**What it does:** forms the upright wires of one face of a honey extractor's basket. A comb leans on them while honey flies out between them.

**Neighbours, from the middle of the face and the lowest hoop's centre**
- Seven level hoops of 5 mm rod at 0, 68, 136 … 408 mm; the wires lie against their inner side and are welded to each.
- Corner uprights at 190 mm on either side on two opposite faces, and at 197 mm on the other two.
- Combs up to 300 mm wide, centred on the face.

**Load:** 470 N from the comb, spread over its area of 435 × 300 mm.

**Needs:** openings no wider than 25 mm behind the comb, so that the wax is held; no cut ends where a comb or a hand passes; food contact, honey and rinse water.

**Quantity:** four faces a machine, 6,000 a year.

Fourteen separate wires would mean 28 cut ends a face and 14 pieces to place in the jig. One 304 wire bent to and fro gives the same uprights with two ends, so each face goes into the jig as one piece.

The wire is 2 mm at a pitch of 25 mm, which leaves openings 23 mm wide. Fourteen uprights span 325 mm, so a 300 mm comb is backed across its whole width.

About 12 wires carry the comb. Each takes some 6 N between two hoops, and 6 × 68 / 12 = 34 Nmm is about 43 MPa, far below what the wire bears.

The turns lie at the height of the top and bottom hoops, so they are welded along them and don't stick out. Their corners have a radius of 4 mm, two wire diameters, which bends straight from the coil without cracking.

The part in FreeCAD (millimetres):

```python
"""Mesh wire. One wire runs up and down a whole face, and turns along the top and bottom hoops."""

import math

import FreeCAD as App
import Part
from FreeCAD import Vector

WIRE = 2
BAYS, BAY, WIRES, WIRE_PITCH = 6, 68, 14, 25
MESH_R = 2 * WIRE
d = WIRE
r = MESH_R

y0 = -(WIRES - 1) / 2 * WIRE_PITCH
k = r * (1 - math.sqrt(0.5))  # from the sharp corner to the middle of the bend, along y and z
start = Vector(0, y0, 0)
edges = []
for i in range(WIRES - 1):  # one wire a face
    y = y0 + i * WIRE_PITCH
    y1 = y + WIRE_PITCH
    z, s = (BAYS * BAY, 1) if i % 2 == 0 else (0, -1)
    a = Vector(0, y, z - s * r)
    b = Vector(0, y + r, z)
    c = Vector(0, y1 - r, z)
    e = Vector(0, y1, z - s * r)
    edges += [
        Part.LineSegment(start, a).toShape(),
        Part.Arc(a, Vector(0, y + k, z - s * k), b).toShape(),
        Part.LineSegment(b, c).toShape(),
        Part.Arc(c, Vector(0, y1 - k, z - s * k), e).toShape(),
    ]
    start = e
edges.append(Part.LineSegment(start, Vector(0, -y0, 0)).toShape())
path = Part.Wire(edges)

profile = Part.Wire([Part.Circle(Vector(0, y0, 0), Vector(0, 0, 1), d / 2).toShape()])
result = path.makePipeShell([profile], True, False)
Part.show(result)
```
